- Turns a vise screw's thrust into a forward and downward push on the jaw above. 3,000 a year.
- Datum: screw axis z = 0; rear of the jaw-pushing portion x = 0; forward is -x.
- Screw: M24 x 3 left hand, 44 mm of full thread, then a 20 mm shank. Up to 33 kN. At least 35 mm must engage throughout 151 mm of travel.
- Guide tunnel: floor strips at z = -20, flange undersides at z = 9, out to 35 mm each side of the middle; 60 mm gap between flanges, narrowing to 56 mm from z = 19 up.
- Half ball in the jaw: 22 mm flat, centre x = -42, z = 39, leaning forward 30 degrees from vertical.
- Jaw pocket: 68 mm wide, roof at z = 58.
- Adjuster: an M12 screw in the jaw, 0.4 mm behind the hook's back at z = 43. The hook pushes on it to open the jaw.
- Fully open, the rear end may enter a 42.5 mm bore. Its mouth is then at x = 4, and the screw's shoulder inside it, which stops the nut, at x = 12.
- Bought brush seal 30 x 3 mm and 6 mm oiler to be housed.
- Chips and coolant all round.

Hook, ledges and a long barrel in one piece make a casting: GJS-600, parted on its middle plane, with the working faces milled.

- **Thread:** 35 mm at both ends of travel on a 44 mm screw thread needs 151 + 2 x 35.4 - 44 = 178 mm.
- **Length:** the push acts 39 mm above the screw. That moves the flange reaction to 42 + 39/tan 30° = 110 mm ahead of the hook's back. Ledges along the 186 mm body reach well past it.
- **Hook:** 55.8 mm wide, up to z = 54, with its ramp at 30 degrees. It is bent most at the throat, which therefore has an 11.5 mm radius.
- **Rear:** a 36 mm spigot, 12 mm long, carries the thread about 8 mm further back and enters the bore.
- **Chips:** the nose is closed by a 4 mm wall. A 30 x 12 mm drain behind it opens downward and gives the tap room to run out. The brush seal sits behind a 1 mm lip at the other end.

The part in build123d (millimetres):

```python
"""Nut."""

from math import cos, hypot, radians, tan
from build123d import *

BED = 68
GUIDE_W = 56
FLANGE = 49
WAY = 20
AXIS = 40
BOSS_FRONT = 310
RECESS_DEPTH = 21
OIL_HOLE = 3
STOCK, SMALL_STOCK, DRAFT, CAST_R, CORE_R = 3, 2, 1, 3, 2
FIXED_L = 48
PLATE_T = 16
PLAY = 0.1
GAP, OPENING, OVERTRAVEL = 9, 150, 1
STROKE = OPENING + OVERTRAVEL  # of the nut; the jaw trails it by the adjuster's play
JAW_X = FIXED_L + 2 * PLATE_T + GAP
BALL_X = 33
BALL_Z = 11
RAMP = 30
RAMP_PLAY = 0.07
NUT_W, NUT_TOP, NUT_FLAT, NUT_SIDE, NOSE_H, FOOT_L = 68, 17, 40, 3, 18.5, 11
NUT_L, BARREL_D, WAIST_L, SOLE_PLAY, BELLY = 186, 36, 54, 0.6, 6
SPIGOT_L = 12  # follows the screw's shoulder into the boss, so that 1.5 diameters of thread grip with the jaws shut
NOSE_WALL = 4
DRAIN_L = 12
DRAIN_WIDE = 30
BRUSH_D = 30
BRUSH_T = 3
BRUSH_PLAY = 0.2
BRUSH_LIP_D, BRUSH_LIP_T = 29, 1  # the lip of its groove keeps it in when the thread runs through the bristles
NUT_OILER, NUT_OILER_X, NUT_OILER_Y = (6, 6), -104, 10  # reached between the open jaws
HOOK_TOP, BROW_L, BROW_H, RAMP_FOOT = 54, 9, 5, 30
THROAT_R, THROAT_ROOM, HAUNCH, HAUNCH_L = 11.5, 1.5, 18, 72  # a wide, round throat, where the nut is stressed most
THREAD_D = 24
SHOULDER_L = 9  # it backs the whole thrust washer, and lies deep in the recess as a gap seal
WASHER_T = 1
CAGE_T = 2
WASHER_X = BOSS_FRONT + RECESS_DEPTH - 2 * WASHER_T - CAGE_T
NUT_X = WASHER_X - SHOULDER_L - SPIGOT_L - STROKE + GAP
MOUTH_X, DRAIN_X = SPIGOT_L - BRUSH_LIP_T - BRUSH_PLAY - BRUSH_T, NOSE_WALL + DRAIN_L - NUT_L  # the ends of the nut's thread
UP = (Align.CENTER, Align.CENTER, Align.MIN)
DOWN = (Align.CENTER, Align.CENTER, Align.MAX)
AHEAD = (Align.MIN, Align.CENTER, Align.MIN)


def both_sides(half):
    """An outline from its half on the positive side of the first axis."""
    return half + [(-u, v) for u, v in half[::-1] if u]


def drafted(sketch, amount, angle=DRAFT, both=False):
    """A sketch extruded with sides that lean in from its plane."""
    plane = Plane(sketch.faces()[0])
    with BuildPart(mode=Mode.PRIVATE) as prism:
        extrude(sketch, amount)
        sides = prism.faces().filter_by(lambda f: abs(f.normal_at().dot(plane.z_dir)) < 0.5)
        draft(sides, plane, angle if amount > 0 else -angle)
        if both:
            mirror(about=plane)
    return prism.part


def on_ramp(z, ahead=0):
    """The point at height z of a plane that lies ahead of the ramp, in the movable jaw's x and z."""
    return BALL_X - ahead / cos(radians(RAMP)) - (z - BALL_Z) * tan(radians(RAMP)), z


def on_hook(z, ahead=0):
    """The same plane as on_ramp, in the nut's x and z."""
    return on_ramp(z + AXIS - BED, ahead - RAMP_PLAY)[0] + JAW_X - NUT_X, z


def nut_casting():
    """Parted on y = 0, with its machining stock."""
    sole, ledge, throat = WAY - AXIS - SMALL_STOCK, FLANGE - AXIS + SMALL_STOCK, RAMP_FOOT + CORE_R
    foot, waist = FOOT_L - NUT_L, WAIST_L + FOOT_L - NUT_L
    back = [(NUT_W / 2, ledge), (NUT_FLAT / 2, NUT_TOP), (0, NUT_TOP + 0.5)]
    with BuildSketch(Plane.XZ) as side:
        Polygon((-NUT_L, sole - 2), (foot, sole - 2), (foot, NUT_SIDE - 1), (waist, NUT_SIDE - 1), (waist, sole - 2), (0, sole - 2), (0, NUT_TOP + 2), (-NUT_L, NUT_TOP + 2), align=None)
    with BuildSketch(Plane.XZ) as hook:
        brow = on_hook(HOOK_TOP - BROW_H, SMALL_STOCK)
        wall, low = on_hook(RAMP_FOOT)[0] + THROAT_ROOM, NUT_SIDE + 2
        Polygon((-HAUNCH_L - 20, low), (0, low), (0, HOOK_TOP), (brow[0] + BROW_L, HOOK_TOP), brow,
                on_hook(throat, SMALL_STOCK), (wall, throat), (wall, HAUNCH), (-HAUNCH_L, HAUNCH), align=None)
        fillet(hook.vertices().group_by(Axis.Y)[-1], CAST_R + 2)
        for corner, radius in (((wall, HAUNCH), THROAT_R), ((wall, throat), CORE_R)):
            fillet(hook.vertices().sort_by_distance(corner)[0], radius)
    with BuildPart() as casting:
        # Chamfered below at the nose, and full behind the waist, where it is bent most
        for x0, x1, belly in (
            (-NUT_L, waist - 2, [(0, -NOSE_H - SMALL_STOCK - 0.5), (NUT_FLAT / 2 - 1, -NOSE_H - SMALL_STOCK), (NUT_W / 2, NUT_SIDE)]),
            (waist - 2, 0, [(0, sole - 0.5), (NUT_W / 2 - BELLY, sole), (NUT_W / 2, sole + BELLY)]),
        ):
            with BuildSketch(Plane.YZ.offset(x0)):
                Polygon(both_sides(belly + back), align=None)
            extrude(amount=x1 - x0)
        add(drafted(side.sketch, NUT_W / 2 + 1, both=True), mode=Mode.INTERSECT)
        with Locations(Location((foot - 2, 0, 0), (0, 90, 0))):
            Cylinder(BARREL_D / 2, SPIGOT_L + SMALL_STOCK - foot + 2, align=UP)
        fillet([e for e in casting.edges() if e.geom_type != GeomType.LINE and e.center().Z < 0 and e.center().X < waist + 1], CORE_R)
        add(drafted(hook.sketch, GUIDE_W / 2 + SMALL_STOCK, both=True))
        fillet([e for e in casting.edges() if abs(e.center().X) < 1 and abs(hypot(e.center().Y, e.center().Z) - BARREL_D / 2) < 0.01], CORE_R)
    return casting.part


with BuildPart() as nut:
    add(nut_casting())
    split(bisect_by=Plane.XY.offset(WAY - AXIS + SOLE_PLAY))
    split(bisect_by=Plane.YZ.offset(SPIGOT_L), keep=Keep.BOTTOM)
    # The nose rides higher than the sole, to pass the front ends of the strips
    with Locations((-NUT_L, 0, -NOSE_H - STOCK)):
        Box(2 * FOOT_L, NUT_W, STOCK, align=AHEAD, mode=Mode.SUBTRACT)
    # Ledges under the flanges, and the cheeks that run between the rails
    with Locations(*[(-NUT_L, side * (GUIDE_W / 2 - PLAY + 5), FLANGE - AXIS - PLAY) for side in (1, -1)]):
        Box(NUT_L, 10, HOOK_TOP, align=AHEAD, mode=Mode.SUBTRACT)
    with BuildSketch(Plane.XZ):
        Polygon(on_hook(RAMP_FOOT), on_hook(HOOK_TOP), on_hook(HOOK_TOP, 2 * STOCK), on_hook(RAMP_FOOT, 2 * STOCK), align=None)
    extrude(amount=NUT_W / 2, both=True, mode=Mode.SUBTRACT)
    # The thread runs through from the brush seal to the drain, which opens downward
    with Locations(Location((SPIGOT_L, 0, 0), (0, 90, 0))):
        Cylinder(BRUSH_LIP_D / 2, SPIGOT_L - MOUTH_X, align=DOWN, mode=Mode.SUBTRACT)
        Cylinder(THREAD_D / 2, SPIGOT_L - DRAIN_X + DRAIN_L / 2, align=DOWN, mode=Mode.SUBTRACT)
    with Locations(Location((MOUTH_X, 0, 0), (0, 90, 0))):
        Cylinder(BRUSH_D / 2, BRUSH_T + BRUSH_PLAY, align=UP, mode=Mode.SUBTRACT)
    with BuildSketch(Plane.XY.offset((THREAD_D + 1) / 2)), Locations((DRAIN_X - DRAIN_L / 2, 0)):
        SlotOverall(DRAIN_WIDE, DRAIN_L, rotation=90)
    extrude(amount=-AXIS, mode=Mode.SUBTRACT)
    with Locations((NUT_OILER_X, NUT_OILER_Y, NUT_TOP + 1)):
        Cylinder(NUT_OILER[0] / 2, NUT_OILER[1] + 2, align=DOWN, mode=Mode.SUBTRACT)
        Cylinder(OIL_HOLE / 2, NUT_TOP + 1, align=DOWN, mode=Mode.SUBTRACT)

result = nut.part
```
